- Closes an electronics hood from below, under a rail that stands on wet ground.
- Datum: the hood's centre; z 0 where the hatch seats.
- Hood rim: 80 × 240 outside, at z 2. A foam gasket 3 mm thick lies between and must be squeezed to 2 mm all round.
- Four M3 pillars end at z 0, at x ±31, y ±54, with threads 6 mm deep. There is nothing to screw to nearer the ends.
- Sponge strips around the cables push down near both ends, about 60 N each, centred at y ±112.
- Room: the ground is 45 mm below the seat; steel members cross at y -145 and y 177.
- Opened for service with a hex key. 200 a year.

The screws sit far from the ends, so the hatch has to press the gasket by its own stiffness. Each end overhangs its screws by 69 mm, with 60 N acting 58 mm out.

In 6 mm aluminium the overhang and the bending between the screws together give about 0.15 mm, from the 1 mm of squeeze. Stiffness falls with the cube of thickness: a 2 mm plate would move 27 times as far, some 4 mm, and leak. Aluminium gives this thickness at a third of steel's mass and needs no coating here.

The plate is 86 × 246 mm, so it laps the rim by 3 mm all round, with 3 mm corner radii. It bottoms on the pillars, which sets the squeeze however hard the screws are turned.

The outline is laser cut. The four 3.4 mm holes are drilled in a jig. M3 × 10 screws reach 4 mm into the pillars.

The part in CadQuery (millimetres):

```python
"""Box hatch. Here z 0 is its underside; its upper face, at z 6, lies at the brief's z 0."""

import cadquery as cq

CLEAR = {3: 3.4, 4: 4.5, 5: 5.5, 6: 6.6, 8: 9, 10: 11}  # ISO 273, medium
BOX_W = 80
BOX_L = 240
HATCH_T = 6
HATCH_LAP = 3
BOARD_POSTS = [(x, y) for x in (-31, 31) for y in (-54, 54)]

hatch = (
    cq.Workplane("XY")
    .box(BOX_W + 2 * HATCH_LAP, BOX_L + 2 * HATCH_LAP, HATCH_T, centered=(True, True, False))
    .edges("|Z")
    .fillet(HATCH_LAP)
    .faces(">Z")
    .workplane(origin=(0, 0, HATCH_T))
    .pushPoints(BOARD_POSTS)
    .hole(CLEAR[3])
)

result = hatch
```
